- The hand grip of a rotary I-0-II switch, upright at 0, where it must take a padlock. Turning takes up to 2 Nm; people lean on it with 4 Nm.
- Datum: its axis, y up; z = 0 is its back face, forward positive. Room: 35 mm forward.
- Shaft: 5 mm square steel from z = -10.8 to 10.7, with a 2 mm cross hole at z = 7.7. It must never pull out.
- Hub behind: 29 mm disc with a boss 9 mm square and 4 mm high round the shaft.
- Lock slider: 11.4 to 12.9 mm wide, below y = -10.2, with a groove in each side at y = -13.4. Its face moves from z = 15.6 to 9.1 when pushed. A toe, 6 mm wide, reaches up to y = -8.4; its front stands at z = 10.1 when released, and must stop there.
- A 4 or 5 mm shackle must hold the slider in; it may spring back 4.3 mm at most.
- Indoors. 30,000 a year.

Hand torque has to reach a 5 mm square shaft that must never come loose, so the handle is injection moulded over it. The nylon grips the last 6.5 mm of the square and fills its cross hole, which locks it lengthwise. Glass filling gives stiffness for 4 Nm.

The grip is a waisted bar, 13.6 mm wide at the middle of its foot and 16 mm high. The dial is scooped away on both sides for the fingers.

The padlock eye is a 2 mm wall beside the slider, with a 6.2 mm hole centred at z = 14.3. The hole starts at 11.2 mm, clear of the pushed slider, and ends at 17.4 mm. A 4 mm shackle lifted against its top has its underside at 13.4 mm, so the slider returns at most 4.3 mm. A sloping flute along the grip makes room for the shackle.

Two tongues guide the slider, and the end of a slot stops its toe. Grip and dial are cored from the back to avoid thick sections. Only the eye needs a slide.

The model, in build123d:

```python
"""Handle."""

from math import radians, tan
from build123d import *

DRAFT = 0.6
WEB = 1.2
WALL = 1.6
RIB = 2
PLAY = 0.2
DRIVE = 5
DRIVE_R = 0.3
FRONT_Z = 69.5
FRONT_L = 21.5
PANEL_Z = FRONT_Z + FRONT_L
SHAFT_Z = 81.5
SHAFT_L = 21.5
KEY_D = 2
KEY_AT = 18.5
TIE_D = 2.5
TIE_PITCH = 0.45
TIE_TAP = 5.5
TIE_DRILL = 7
DIAL_Z = PANEL_Z + 1.3
DIAL_R = 14.4
DIAL_RIM = 3.2
DIAL_CROWN = 5.2
GRIP_L, GRIP_TOP_R, GRIP_CHAMFER, GRIP_DRAFT = 16, 13.3, 2, 2
GRIP_SIDE = [(8.8, -16.6), (6.8, 0), (8.4, 15)]
EYE_Y, EYE_AT, EYE_T, EYE_W, EYE_H, EYE_D, FLUTE_L = -10, 14.3, 2, 10.8, 4.6, 6.2, 17
SLIDER_R = 16.6
SLIDER_W = 11.4
SLIDER_FLARE = 13.6
SLIDER_TRAVEL = 6.5
BOSS, BOSS_L, TOE_W, LOCK_Y, LOCK_PAD = 9, 4, 6, -13.4, 2


def level(z):
    return Plane.XY.offset(z)


def block(x, y, z, mode=Mode.ADD):
    """A box between limits; a single number is a width about the middle."""
    spans = [s if isinstance(s, tuple) else (-s / 2, s / 2) for s in (x, y, z)]
    with Locations(tuple((a + b) / 2 for a, b in spans)):
        Box(*(abs(b - a) for a, b in spans), mode=mode)


def post(d, z0, z1, draft=0, mode=Mode.ADD):
    """A round boss or hole, d across at z0 and narrowing toward z1."""
    size = dict(height=abs(z1 - z0), rotation=(180 * (z1 < z0), 0, 0), mode=mode)
    with Locations((0, 0, (z0 + z1) / 2)):
        if draft:
            Cone(d / 2, d / 2 - size["height"] * tan(radians(draft)), **size)
        else:
            Cylinder(d / 2, **size)


def square_post(side, z0, z1, draft):
    """A square boss or socket, side across at z0 and narrowing toward z1."""
    with BuildPart(mode=Mode.PRIVATE) as square:
        with BuildSketch(level(z0)):
            Rectangle(side, side)
        extrude(amount=z1 - z0, taper=draft)
    return square.part


def make_shaft():
    with BuildPart() as shaft:
        with BuildSketch():
            RectangleRounded(DRIVE, DRIVE, DRIVE_R)
        extrude(amount=SHAFT_L)
        post(TIE_D, 0, TIE_TAP, mode=Mode.SUBTRACT)
        post(TIE_D - TIE_PITCH, 0, TIE_DRILL, mode=Mode.SUBTRACT)
        with Locations((0, 0, KEY_AT)):  # the handle is moulded through this hole
            Cylinder(KEY_D / 2, DRIVE, rotation=(0, 90, 0), mode=Mode.SUBTRACT)
    return shaft.part


def grip_body():
    """The waisted grip, before its ends are shaped."""
    left = [(-x, y) for x, y in GRIP_SIDE[::-1]]
    with BuildPart(mode=Mode.PRIVATE) as grip:
        with BuildSketch():
            with BuildLine():
                ThreePointArc(*GRIP_SIDE)
                Line(GRIP_SIDE[-1], left[0])
                ThreePointArc(*left)
                Line(left[-1], GRIP_SIDE[0])
            make_face()
        extrude(amount=GRIP_L, taper=GRIP_DRAFT)
        fillet(grip.edges().group_by(Axis.Z)[-1].filter_by(GeomType.LINE, reverse=True), 0.6)
    return grip.part


def slider_outline(grow, radius):
    """The lock slider's section, with a guide groove in each side."""
    near, far, top = SLIDER_W / 2 + grow, SLIDER_FLARE / 2 + grow, EYE_Y - PLAY + grow
    with BuildSketch(mode=Mode.PRIVATE) as outline:
        Polygon((-far, -SLIDER_R - 1), (far, -SLIDER_R - 1), (near, top), (-near, top), align=None)
        Circle(radius, mode=Mode.INTERSECT)
        with Locations((0, LOCK_Y)), GridLocations(SLIDER_FLARE, 0, 2, 1):
            Rectangle(2.8 - 2 * grow, WALL - 2 * grow, mode=Mode.SUBTRACT)
    return outline.sketch


grip, shaft, flute = grip_body(), make_shaft(), GRIP_L - EYE_AT + EYE_D / 2 + PLAY
with BuildPart() as scoops:  # finger room on both sides, over a domed dial
    with BuildSketch(Plane.YZ):
        with BuildLine():
            dome = FilletPolyline((5, DIAL_CROWN), (DIAL_R - 0.8, DIAL_RIM), (DIAL_R + 1, DIAL_RIM - 2.4), radius=1.5)
            Polyline(dome @ 1, (DIAL_R + 1, GRIP_L), (5, GRIP_L), dome @ 0)
        make_face()
    revolve()
    add(grip, mode=Mode.SUBTRACT)
    fillet([e for e in scoops.edges(Select.NEW) if e.center().Z < DIAL_CROWN and e.length > DIAL_R], 1)
with BuildPart() as eye:  # for the padlock
    with BuildSketch(Plane.XZ.offset(-EYE_Y)):
        with Locations((0, GRIP_L)):
            Ellipse(EYE_W / 2, EYE_H)
    extrude(amount=-EYE_T)
    fillet(eye.edges().filter_by(GeomType.ELLIPSE), 0.4)
with BuildPart() as handle:
    with BuildSketch(Plane.XZ):
        Polygon((0, 0), (DIAL_R, 0), (GRIP_TOP_R, GRIP_L - GRIP_CHAMFER), (GRIP_TOP_R - GRIP_CHAMFER, GRIP_L), (0, GRIP_L), align=None)
    revolve()
    add(scoops.part, mode=Mode.SUBTRACT)
    add(grip.split(Plane.XZ.offset(BOSS / 2)))  # the tail
    add(eye.part)
    with Locations((0, EYE_Y, EYE_AT)):
        Cylinder(EYE_D / 2, 2 * EYE_T, rotation=(90, 0, 0), mode=Mode.SUBTRACT)
    with BuildSketch(Plane.XZ.offset(-EYE_Y - EYE_T)):  # flute for the shackle
        with Locations((0, GRIP_L)):
            Ellipse(EYE_D / 2 + PLAY, flute)
    extrude(amount=2 * DIAL_R, dir=(0, FLUTE_L, flute), mode=Mode.SUBTRACT)
    with BuildSketch():  # the slider's way
        add(slider_outline(PLAY, 2 * SLIDER_R))
    extrude(amount=GRIP_L, taper=DRAFT, mode=Mode.SUBTRACT)
    block(TOE_W + 2 * PLAY, (EYE_Y - 1, EYE_Y + RIB), (0, LOCK_PAD + SLIDER_TRAVEL + WALL), Mode.SUBTRACT)
    add(square_post(BOSS + PLAY, 0, BOSS_L + PLAY, DRAFT), mode=Mode.SUBTRACT)
    add(Pos(0, 0, SHAFT_Z - DIAL_Z) * shaft, mode=Mode.SUBTRACT)
    for y0, y1, deep in (BOSS / 2 + WEB, GRIP_TOP_R - RIB, GRIP_L - 2.6), (EYE_Y + WALL, -BOSS / 2 - WEB, GRIP_L - 6.5):
        with BuildSketch():  # the grip is cored out
            with Locations((0, (y0 + y1) / 2)):
                Rectangle(BOSS, y1 - y0)
        extrude(amount=deep, taper=DRAFT, mode=Mode.SUBTRACT)
    with BuildSketch():  # and so is the dial
        Circle(DIAL_R - WALL)
        Rectangle(BOSS + 2 * RIB, 2 * DIAL_R, mode=Mode.SUBTRACT)
    extrude(amount=DIAL_RIM - WEB, mode=Mode.SUBTRACT)

result = handle.part
```
